Service crews look at and clean a transformer's bushings through two square openings in the upright front of its steel hood. Each opening needs a removable cover.

Measured from the opening's centre: the opening is 100 × 100 mm, and M5 threads are ready in the hood 63 mm to the left and right, at mid-height. The hood's lower edge is 97 mm below the centre and its nearest side edge 100 mm away. The surface round the opening is flat.

Behind it are 10 kV parts, so the cover may come off only with a tool, must be earthed through its fixings, and is opened only on a dead line. It carries no load. Outdoors it meets driving rain and -45 to +40 °C; the enclosure is rated IP23. Two covers per substation and 400 substations make 800 a year.

Nothing loads this cover, so it can be the simplest part that closes the hole: a flat plate of 1.5 mm DC01, laser-cut and deburred.

At 150 × 145 mm it laps the opening by 25 mm at the sides and 22.5 mm above and below. The upper lap is open upward, so a little of the rain that runs down the hood can creep in behind the plate. It then runs down the plate's back or the hood's inner face, some 90 mm in front of the bushings' porcelain, and out below, so I leave out a gasket; the IP23 test has to confirm it. The plate stays inside the hood's edges all round.

Two 5.5 mm holes, 126 mm apart, take M5 screws. They sit in the side laps, 12 mm from the plate's edge. Two screws are enough for so light a plate, and they make a screwdriver necessary to open it.

The corners have a 3 mm radius, for the hands that take it off. Powder coat covers everything but the screws' seats, which are masked so that the cover is earthed to the hood.

The part in FreeCAD (millimetres):

```python
"""Inspection cover."""

import FreeCAD as App
import Part
from FreeCAD import Vector

BOTH = (-1, 1)
CLEAR = {5: 5.5, 6: 6.6, 8: 9, 10: 11, 12: 13.5}
HATCH_W = 150
HATCH_H = 145
HATCH_T = 1.5
HATCH_SCREW = 63


def make_inspection_cover():
    cover = Part.makeBox(HATCH_T, HATCH_W, HATCH_H, Vector(-HATCH_T, -HATCH_W / 2, -HATCH_H / 2))
    corners = [e for e in cover.Edges if e.BoundBox.XLength > HATCH_T / 2]
    cover = cover.makeFillet(3, corners)
    holes = [
        Part.makeCylinder(CLEAR[5] / 2, HATCH_T + 2, Vector(-HATCH_T - 1, s * HATCH_SCREW, 0), Vector(1, 0, 0))
        for s in BOTH
    ]
    return cover.cut(holes)


result = make_inspection_cover()
Part.show(result)
```
